- Closes an unused expansion slot at the back of a server, while letting warm air out.
- Datum: top face of the slot shelf, inner face of the rear panel, the card's plane; x right, y back, z up, in mm.
- Takes a standard PCIe bracket's place: 120 long, 18.4 wide, x from -16.2 to 2.2; on the shelf its tab may reach x = 6.5. Slots are 20.32 apart, and the three covers stand side by side.
- Panel opening behind it: x -13.35 to -0.65, z -97.4 to -8.4.
- Shelf thread: M3 at x = 2.5, y = 7. A clip's finger stands just over the tab, at y = 2 to 3.6.
- The main board's edge lies 2 mm in front of the panel.
- At least 40% of the panel opening stays open; no hole passes a 4 mm rod.
- Load: its own weight and a fingertip. Three per server, 12,000 a year.

The PCIe bracket settles the outline, so what remains is the sheet, the vents and the way to make it.

It is 0.8 mm galvanised steel, which leaves 1.2 mm to the main board's edge. At 12,000 a year, all alike, a progressive die pays. The strip carries the part by its sides.

The plate runs down to a tongue 10.2 mm wide at the foot. At the top it folds back into an 11.4 mm tab, which lies on the shelf with a 3.6 mm hole for the M3 screw. The tab steps out to the right round this hole, and is notched on the left to make room for the next cover's step. The notch's edge lies at y = 2.6 and the step's front edge at y = 3, which leaves 0.4 mm between neighbouring covers. With both edges at y = 2.6, they would touch over 1.9 mm.

The vents are 39 slots of 3 x 5 mm, in three columns of 13. They keep a 4 mm rod out and all fall within the panel's opening. Their 585 mm² leaves 52% of its 1,130 mm² open. The bars between them are 1.4 mm wide one way and 1.6 mm the other.

CAD program (CadQuery, mm):

```python
"""Slot cover. PCIe bracket, from the underside of its tab, in the card's plane."""

import cadquery as cq

t = 0.8  # sheet and inside bend radius

cover = (
    cq.Workplane("YZ", origin=(-16.2, 0, 0))
    .moveTo(-t, -112.7)
    .lineTo(-t, -t)
    .tangentArcPoint((t, t), relative=False)
    .lineTo(11.4, t)
    .lineTo(11.4, 0)
    .lineTo(t, 0)
    .tangentArcPoint((0, -t), relative=False)
    .lineTo(0, -112.7)
    .close()
    .extrude(2.2 + 16.2)
)
cover = cover.union(cq.Workplane(origin=(-12.1, -t, -120)).box(10.2, t, 8, centered=False))
# the step starts 0.4 behind the notch's edge, to clear the next cover
cover = cover.union(cq.Workplane(origin=(2.2, 3, 0)).box(3.8, 8.4, t, centered=False))
cover = cover.cut(cq.Workplane(origin=(-16.2, 2.6, 0)).box(3.2, 8.8, t, centered=False))
cover = cover.cut(cq.Workplane("XY").moveTo(2.5, 7).circle(3.6 / 2).extrude(t))
cover = cover.cut(
    cq.Workplane("XZ").center(-7, -53).rarray(4.4, 6.6, 3, 13).rect(3, 5).extrude(t)
)

result = cover
```
